An upright arm at the side of a lifting frame for glass. It carries two suction cups and can be loosened and moved along its length. Datum: its middle.
- Cups at 360 mm above and below. Each hangs on a 16 mm stem in a guide sleeve, 24 mm in diameter, welded into the arm's front.
- Each stem ends within the arm in an M12 nut, 18 mm across flats, which must be reached with a socket from behind.
- The frame clamps the arm at 173 mm above and below, between plates 80 mm long. The clamp's 8 mm studs pass in front of and behind the arm, 30 mm from its centre line.
- Design load: 2.5 kN at either cup, square to the glass.
- Outdoors; two per machine, 400 a year.

The studs leave 2 × (30 - 4) = 52 mm of depth, so the arm is a 50 mm square tube. Since they pass outside it, the arm needs no clamp holes and can slide in its clamps.

From the cup to the clamp's middle the lever is 360 - 173 = 187 mm: 2.5 kN gives 470 N m, about 60 MPa with a 3 mm wall of S355. A thicker wall would only add mass at the end of the machine's reach. The length of 1,000 mm leaves 140 mm beyond each cup's centre.

At each cup the front wall has a 24.4 mm hole, a slip fit for the sleeve before welding, and the back wall a 28 mm hole that lets a socket for the 18 mm nut through. A 6.6 mm hole crosses both side walls at the middle. The tube is sawn and drilled in a jig.

The part in FreeCAD (millimetres):

```python
"""Cup arm, drawn along y about its middle; its front, toward the glass, is at +z."""

import FreeCAD as App
import Part
from FreeCAD import Vector

CLEAR = {3: 3.4, 4: 4.5, 5: 5.5, 6: 6.6, 8: 9, 10: 11, 12: 13.5}  # ISO 273 medium
SLIP = 0.4  # a part that is welded into a hole
FRAME_H = 50
ARM_W = 50
ARM_WALL = 3
ARM_L = 1000
CUP_Y = 360
SLEEVE_D = 24
ACCESS_D = 28  # for a socket on each stem's nut, shut by a white plug
X, Z = Vector(1, 0, 0), Vector(0, 0, 1)


def rounded_bar(w, h, corner, start, length):
    """A solid bar along y from start, with its long edges rounded."""
    bar = Part.makeBox(w, length, h, Vector(-w / 2, start, -h / 2))
    return bar.makeFillet(corner, [e for e in bar.Edges if e.BoundBox.YLength > length / 2])


def hollow(w, h, wall, start, length, corner=None):
    """A rectangular hollow section along y; EN 10219, unless its corner is given."""
    corner = corner or 2 * wall
    outer = rounded_bar(w, h, corner, start, length)
    inner = rounded_bar(w - 2 * wall, h - 2 * wall, corner - wall, start, length)
    return outer.cut(inner)


def rod(d, start, way, length):
    return Part.makeCylinder(d / 2, length, start, way)


start = -ARM_L / 2
cups = (-CUP_Y, CUP_Y)
vents = (0,)

arm = hollow(ARM_W, FRAME_H, ARM_WALL, start, ARM_L / 2 - start)
bores = []
for y in cups:
    bores.append(rod(SLEEVE_D + SLIP, Vector(0, y, FRAME_H / 2), -Z, 2 * ARM_WALL))
    bores.append(rod(ACCESS_D, Vector(0, y, -FRAME_H / 2), Z, 2 * ARM_WALL))
for y in vents:
    bores.append(rod(CLEAR[6], Vector(-ARM_W, y, 0), X, 2 * ARM_W))
arm = arm.cut(bores)

result = arm
Part.show(result)
```
